To set the mesh of a bevel gear pair in a robot's wrist, a thin piece goes between the large gear and the 35 mm flange that carries it. The gap is 0.46 mm nominally and differs from one wrist to the next. From the gear's axis, a 12 mm spigot passes through the centre; four M4 screws at 45°, 135°, 225° and 315° and two 4 mm pins at 90° and 270° pass on a 26 mm circle. The gear has 80 teeth and its mate 16, module 1, and the play between them should be about 0.02 mm. Up to 40 N m goes through the joint, in grease. Each robot has two such places, so 2,000 fitted a year.

Since the gap varies, one thickness won't do: this is the middle one, 0.46 mm, of a set graded by 0.02. Moving the large gear by one grade changes the play by 2 × 0.02 × tan 20° × sin 79° = 0.014 mm, fine enough to hit 0.02.

It is cut by laser from rolled shim steel, whose thickness is already exact, and tumbled, because a burr would tilt the gear and spoil the setting.

The disc is 34.6 mm across, just inside the flange, so the gear is backed almost out to the flange's edge. The centre hole is 12.3 mm, and all six others are 4.5 mm. Screws and pins carry the torque past the shim, so none of its holes needs to fit closely, and one laser programme serves every thickness.

The part in build123d (millimetres):

```python
"""Bevel shim. The middle one of a set that is graded by 0.02."""

from math import acos, atan2, cos, degrees, hypot, radians, sin
from build123d import *

def polar(radius, angle, centre=(0, 0)):
    return centre[0] + radius * cos(radians(angle)), centre[1] + radius * sin(radians(angle))


def ring(diameter, count, first=0, centre=(0, 0)):
    return [polar(diameter / 2, first + 360 * k / count, centre) for k in range(count)]


BEVEL_SHIM = 0.46
BEVEL_SCREWS = ring(26, 4, 45)
BEVEL_PINS = ring(26, 2, 90)
CENTRE = [(0, 0)]


def outline(circles):
    """The face inside a band drawn tight round the circles."""
    reach = [max(circles, key=lambda c: c[0] * cos(radians(a + 0.3)) + c[1] * sin(radians(a + 0.3)) + c[2]) for a in range(360)]
    corners = [c for c, before in zip(reach, reach[-1:] + reach) if c != before]
    with BuildSketch() as sketch:
        if not corners:
            with Locations(reach[0][:2]):
                Circle(reach[0][2])
        else:
            pairs = list(zip(corners, corners[1:] + corners[:1]))
            normals = [degrees(atan2(b[1] - a[1], b[0] - a[0]) - acos((a[2] - b[2]) / hypot(b[0] - a[0], b[1] - a[1]))) for a, b in pairs]
            with BuildLine():
                for (a, b), enter, leave in zip(pairs, normals[-1:] + normals, normals):
                    ThreePointArc(polar(a[2], enter, a), polar(a[2], enter + (leave - enter) % 360 / 2, a), polar(a[2], leave, a))
                    Line(polar(a[2], leave, a), polar(b[2], leave, b))
            make_face()
    return sketch.sketch


outlines = [[(0, 0, 17.3)]]
thickness = BEVEL_SHIM
holes = [(12.3, CENTRE), (4.5, BEVEL_SCREWS + BEVEL_PINS)]
windows = ()

with BuildPart() as part:
    with BuildSketch():
        add([outline(o) for o in outlines])
        for window in windows:
            add(outline(window), mode=Mode.SUBTRACT)
        for diameter, points in holes:
            with Locations(*points):
                Circle(diameter / 2, mode=Mode.SUBTRACT)
    extrude(amount=thickness)

result = part.part
```
